Two status LEDs sit on a circuit board deep inside a switch's housing, and their light has to show at the front. Please design the part that brings it there and fills the window.

Depths are from the housing's front face. The window is an upright slot with round ends, 6 mm wide and 24.4 mm high, in a PC-ABS wall whose inner face lies 2.5 mm deep. A film label forms the outer 0.5 mm; its own cut-out is 6.3 x 24.7 mm. The board's face lies 72.9 mm deep, straight behind the window, with the LEDs on it.

The front must keep out a 1 mm wire. The part goes in from behind and is never removed. Cabinet air is -25 to 70 °C, and we build 3,000 switches a year with one each.

Light has to cross some 70 mm from board to window, so I use a solid blade of PC, which lets light through. Rays that meet its smooth sides at a shallow angle are reflected and stay inside. The blade is undivided, so each LED lights the whole window, and the two can be told apart only by colour. I therefore ask the board's designer for LEDs of two clearly different colours.

The front end is 5.8 x 24.2 mm, which leaves 0.1 mm all round in the wall, and it ends flush with the label. Behind the wall a flange 1.5 mm thick overlaps the window by 1.25 mm on every side. It stops the part from being pushed out and closes the gap. It is also where I weld the guide in ultrasonically, since PC bonds to PC-ABS. No screw or clip is then needed. A flat joint melts unevenly and may not hold, so the flange's front face has a pointed ridge all round, 0.5 mm high and 0.6 mm wide at its foot, midway across the 1.25 mm overlap. It melts first and makes the weld. Its section of 0.15 mm² spreads over the overlap to a film of 0.12 mm at most, so the front end stays flush within that.

From the flange the blade runs 65.5 mm back. It starts 4 mm thick and 20 mm high and tapers by 0.6° a side, so that such a long core of plastic leaves the mould. It ends 3.4 mm in front of the board, which is the room for the LEDs.

CAD program (build123d, mm):

```python
"""Light guide, drawn in its place in the switch.

The housing's front face is at y = -174, and depth runs toward +y. z is up; the window's middle is at x = 72, z = 167.
"""

from build123d import *

DRAFT = 0.6  # degrees a side, on the blade
WALL = 2.5
PLAY = 0.2
NOSE_D = 174
LIGHT, LIGHT_W, LIGHT_H, LIGHT_FLANGE_D = (72, 167), 6, 24.4, 170
RIDGE_W, RIDGE_H, RIDGE_DRAFT = 0.6, 0.5, 30  # on the flange, for the weld; degrees a side
CONTROL_D = 99.5
FRONT = Plane.XZ
ADD = Mode.ADD


def span(middle, width):
    return middle - width / 2, middle + width / 2


def rect(u, v, r=0):
    """A rectangle between the ends u and v, with corners of radius r."""
    with BuildSketch() as sketch:
        with Locations((sum(u) / 2, sum(v) / 2)):
            Rectangle(abs(u[1] - u[0]), abs(v[1] - v[0]))
        if r:
            fillet(sketch.vertices(), r)
    return sketch.sketch


def slot(a, b, width):
    with BuildSketch() as sketch:
        SlotCenterPoint(((a[0] + b[0]) / 2, (a[1] + b[1]) / 2), b, width)
    return sketch.sketch


def prism(plane, sketch, start, end, mode, draft):
    """Extrudes a sketch, or a list of them, between two offsets of the plane. With draft it narrows toward the end."""
    first, way, solids = plane.offset(start), plane.z_dir * (end - start), []
    for face in (f for one in (sketch if isinstance(sketch, list) else [sketch]) for f in one.faces()):
        solid = Solid.extrude(first * face, way)
        sides = [f for f in solid.faces() if abs(f.normal_at().dot(plane.z_dir)) < 0.5]
        solids.append(solid.draft(sides, Plane(first.origin, z_dir=way), draft) if draft else solid)
    add(solids, mode=mode)


def along_d(sketch, start, end, mode=ADD, draft=0):
    prism(FRONT, sketch, start, end, mode, draft)


def light_shape(grow=0):
    return slot(*[(LIGHT[0], z) for z in span(LIGHT[1], LIGHT_H - LIGHT_W)], LIGHT_W + grow)


flange_d = NOSE_D - WALL
with BuildPart() as guide:
    # pointed ridge midway across the flange's overlap; it melts into the wall
    along_d(light_shape(1.25 + RIDGE_W), flange_d, flange_d + RIDGE_H, draft=RIDGE_DRAFT)
    along_d(light_shape(1.25 - RIDGE_W), flange_d, flange_d + RIDGE_H, Mode.SUBTRACT, -RIDGE_DRAFT)
    along_d(light_shape(-PLAY), flange_d, NOSE_D)
    along_d(light_shape(2.5), flange_d, LIGHT_FLANGE_D)
    along_d(rect(span(LIGHT[0], 4), span(LIGHT[1], 20)), LIGHT_FLANGE_D, CONTROL_D + 5, draft=DRAFT)  # blade down to the LEDs

result = guide.part
```
